The display arm of a wooden rover kit has two of these side plates between shoulder and elbow. The datum is the shoulder's centre; angles are from the line to the elbow.

- The shoulder turns on a 2.5 mm wooden dowel that is itself held still.
- The elbow is 28 mm away. A flat wooden peg, 2.5 x 2 mm, turns there with the forearm and should rub.
- A second 2.5 mm dowel, 4.7 mm from the shoulder and 24° below the line, must be gripped.
- The plates' neighbours leave 2.2 mm of room for each.
- A flat shelf lies 6.3 mm below the shoulder and reaches 5.7 mm ahead of it. The arm should come to rest on it just below level.
- The arm's weight puts up to 2.3 N mm on the shoulder, shared by two plates. It must hold any pose after years of drying and wear, yet move by hand.
- 40,000 plates a year; no glue or screws.

Holding a pose for years needs a spring, since a merely tight wooden hole wears loose. I cut the spring out of the plate. At the shoulder a curved leaf, 2 mm wide, is freed from the rim by a 0.4 mm slit over 155°. Its finger is set 0.25 mm into the dowel's space. At an estimated 8.6 N and a friction coefficient of 0.4, each plate holds 2 x 8.6 x 0.4 x 1.25 = 8.6 N mm, against a share of 1.2.

The leaf needs a large boss, and the shelf allows one of 6 mm radius with 0.3 to spare as cut. On the dowel the finger pushes the leaf's rim out by up to 0.25, which leaves 0.05 where it passes the shelf; a rim that brushes there is only pressed harder onto the dowel. The leaf lies on the side away from the elbow, which leaves solid wood for the second dowel's 2.41 mm hole. The arm's thickened root meets the shelf about 9° below level.

At the elbow a 3 mm round hole rubs on the peg's corners, which are 3.2 mm across. The plate is 2 mm plywood, cut by laser, whose beam is thin enough for such slits.

The model, in build123d:

```python
"""Upper arm, drawn where it sits in the rover's side view, x forward and y up: the shoulder's centre is at (73.3, 43), and the line to the elbow rises at 34 degrees."""

import math
from build123d import *

def at(x, y, turn=0):
    """A place and a direction in a flat view."""
    return Pos(x, y) * Rot(0, 0, turn)


def step(start, length, angle):
    """The point that lies length away from start, at that angle."""
    return start[0] + length * math.cos(math.radians(angle)), start[1] + length * math.sin(math.radians(angle))


PLY = 2.0  # measured for each batch of sheet; every slot follows it
GRIP = 0.09  # mortises, notches and eyes are this much tight; the laser strays by as much, so each batch is set by a sample
CORNER_GRIP = 0.2  # a flat tab in a round hole, or a dowel between flats: they bed in along four lines, by twice the laser's stray
LEAF_W = 2
LEAF_SET, LEAF_SWEEP, FINGER_W, SLIT = 1 / 24, 155, 1.2, 0.4
PUSH_GRIP = 0.02  # goes in with a thumb; for pieces that are captive once fitted
DOWEL_D = 2.5
SHEET = Plane.XY.offset(-PLY / 2)  # every plate lies evenly about its own middle plane
SHOULDER = (73.3, 43)
UPPER_L, UPPER_ANGLE = 28, 34
LUG_PIVOT = step(SHOULDER, 4.7, 10)
ELBOW = step(SHOULDER, UPPER_L, UPPER_ANGLE)
PEG_W = 2.5
SHOULDER_R = 6
UPPER_R = 3.9
UPPER_ROOT = [(0, 5.8), (11, 5.1, 1), (12.6, 3.5)]


def outline(points, mode=Mode.ADD):
    """A polygon; a third number rounds that corner."""
    with BuildSketch(mode=Mode.PRIVATE) as flat:
        Polygon(*[p[:2] for p in points], align=None)
        for x, y, radius in (p for p in points if len(p) == 3):
            fillet(flat.vertices().sort_by_distance((x, y, 0))[0], radius)
    add(flat.sketch, mode=mode)


def both_sides(half):
    """An outline that is symmetric about the sketch's x axis."""
    return half + [(p[0], -p[1], *p[2:]) for p in reversed(half) if p[1]]


def panel(x0, x1, y0, y1, mode=Mode.ADD):
    with Locations(((x0 + x1) / 2, (y0 + y1) / 2)):
        Rectangle(abs(x1 - x0), abs(y1 - y0), mode=mode)


def disc(centre, radius, mode=Mode.ADD):
    with Locations(centre):
        Circle(radius, mode=mode)


def holes(diameter, *centres):
    with Locations(*centres):
        Circle(diameter / 2, mode=Mode.SUBTRACT)


def eyes(*centres):
    """Holes that grip a dowel."""
    holes(DOWEL_D - GRIP, *centres)


def sprung_eye(centre, radius, way, leaf=LEAF_W, hand=1, inside=False):
    """An eye that turns on a dowel and stays where it is set. The rim of that radius is cut free as a curved leaf, whose finger comes from that way
    and presses the dowel into its seat. The finger is drawn as cut, into the dowel. Inside a plate, a second slit frees the leaf."""
    half, under = FINGER_W / 2, radius - leaf - SLIT / 2
    start = math.degrees(math.asin((half + SLIT / 2) / under))
    with BuildSketch(mode=Mode.PRIVATE) as cut:
        Circle((DOWEL_D - PUSH_GRIP) / 2)
        panel(0, radius + SLIT / 2, -hand * half, -hand * (half + SLIT))
        panel(0, step((0, 0), under, start)[0], hand * half, hand * (half + SLIT))
        for arc_r, first in [(under, start), (radius + SLIT / 2, -start * under / radius)][:1 + inside]:
            SlotArc(Edge.make_three_point_arc(*[step((0, 0), arc_r, hand * a) for a in (first, LEAF_SWEEP / 2, LEAF_SWEEP)]), SLIT)
        panel(DOWEL_D / 2 - radius * LEAF_SET, under, -half, half, Mode.SUBTRACT)
    with Locations(at(*centre, way)):
        add(cut.sketch, mode=Mode.SUBTRACT)


def round_mortise(centre, tab):
    """A round hole that grips the corners of a flat tab."""
    holes(math.hypot(tab, PLY) - CORNER_GRIP, centre)


def bar(a, radius_a, b, radius_b):
    """A link with a round end about each of two points."""
    angle = math.degrees(math.atan2(b[1] - a[1], b[0] - a[0]))
    flare = math.degrees(math.acos((radius_a - radius_b) / math.dist(a, b)))
    corners = [step(a, radius_a, angle + flare), step(a, radius_a, angle - flare), step(b, radius_b, angle - flare), step(b, radius_b, angle + flare)]
    with BuildSketch(mode=Mode.PRIVATE) as flat:
        with BuildLine():
            ThreePointArc(corners[0], step(a, -radius_a, angle), corners[1])
            Line(corners[1], corners[2])
            ThreePointArc(corners[2], step(b, radius_b, angle), corners[3])
            Line(corners[3], corners[0])
        make_face()
    add(flat.sketch)


with BuildPart() as piece:
    with BuildSketch(SHEET):
        bar(SHOULDER, UPPER_R, ELBOW, UPPER_R)
        disc(SHOULDER, SHOULDER_R)
        with Locations(at(*SHOULDER, UPPER_ANGLE)):
            outline(both_sides(UPPER_ROOT))
        sprung_eye(SHOULDER, SHOULDER_R, UPPER_ANGLE - 140, hand=-1)
        eyes(LUG_PIVOT)
        round_mortise(ELBOW, PEG_W)
    extrude(amount=PLY)

result = piece.part
```
